A bale wagon hangs from two rail trolleys. At each end one beam gathers the pull of two side hangers into a single rod. Datum: the beam's middle, on the rod's axis.

- Rod: M24, upright through the beam, with a 44 mm washer and nuts below.
- An 8 mm plate, 48 mm wide with a 25 mm hole, is welded on top round the rod. A 28 mm spacer tube stands inside.
- Hangers: upright M16 bolts in welded tubes of 22 mm outside diameter, 738 mm to each side.
- Right end: on one of the two beams it holds a 12 mm cable rod, 80 mm of it inside. The end must lie beyond the wagon's side at 832 mm.
- Load: 12 kN up at the rod, 6 kN down at each hanger.
- Barn air with ammonia; 300 a year.

The beam bends most at the rod: 12 kN x 1,476 mm / 4 = 4.4 kN m. I stand a rectangular hollow section on edge, 90 mm high, 50 mm wide and 5 mm thick, in S355.

The rod's 25 mm hole takes half of both flanges just there. With the welded plate on top, the modulus at the lower face is about 21 cm³, so the stress is about 210 MPa against a yield of 355 MPa. The inside is 40 mm wide and takes the spacer tube.

The hanger tubes pass through holes of 22.25 mm, close enough to weld. The right end is at 915 mm, which carries the cable rod past the wagon's side; the left end stops at 815 mm. The underside has a slot of 68 x 26 mm near each end.

Sawing, drilling and slotting are all the beam itself needs; its fittings are welded on before hot-dip galvanising, which also coats the inside.

CAD program (CadQuery, mm):

```python
"""Cross beam."""

import cadquery as cq

CLEAR = {5: 5.5, 6: 6.6, 8: 9, 10: 11, 12: 13.5, 14: 15.5, 16: 17.5, 24: 25}  # clearance holes
POST_X = 738  # hanger bolts, to each side of the rod
CROSS_W = 50
CROSS_H = 90
CROSS_WALL = 5
CROSS_X = (-815, 915)
CROSS_SLOT_X, CROSS_SLOT = 648, (68, 26)
BEAM_SLEEVE_HOLE = 22.25
ROD_D = 24
SIDES = (1, -1)  # right, left


def side(x):
    """The plane at x, drawn in (y, z); it extrudes toward +x."""
    return cq.Workplane("YZ", origin=(x, 0, 0))


def plan(z):
    """The plane at z, drawn in (x, y); it extrudes upward."""
    return cq.Workplane("XY", origin=(0, 0, z))


def holes(plane, d, points, depth=20):
    """Round holes at points of a plane, reaching depth to either side of it."""
    return plane.pushPoints(points).circle(d / 2).extrude(depth, both=True)


def box_section(wide, high, wall):
    return (
        cq.Sketch()
        .rect(wide, high)
        .vertices()
        .fillet(2 * wall)
        .reset()
        .face(
            cq.Sketch().rect(wide - 2 * wall, high - 2 * wall).vertices().fillet(wall).reset(),
            mode="s",
        )
    )


beam = (
    side(CROSS_X[0])
    .placeSketch(box_section(CROSS_W, CROSS_H, CROSS_WALL))
    .extrude(CROSS_X[1] - CROSS_X[0])
    .cut(holes(plan(0), CLEAR[ROD_D], [(0, 0)], CROSS_H))
    .cut(holes(plan(0), BEAM_SLEEVE_HOLE, [(way * POST_X, 0) for way in SIDES], CROSS_H))
    .cut(
        plan(-CROSS_H / 2)
        .pushPoints([(-CROSS_SLOT_X, 0), (CROSS_SLOT_X, 0)])
        .slot2D(*CROSS_SLOT)
        .extrude(CROSS_WALL)
    )
)

result = beam
```
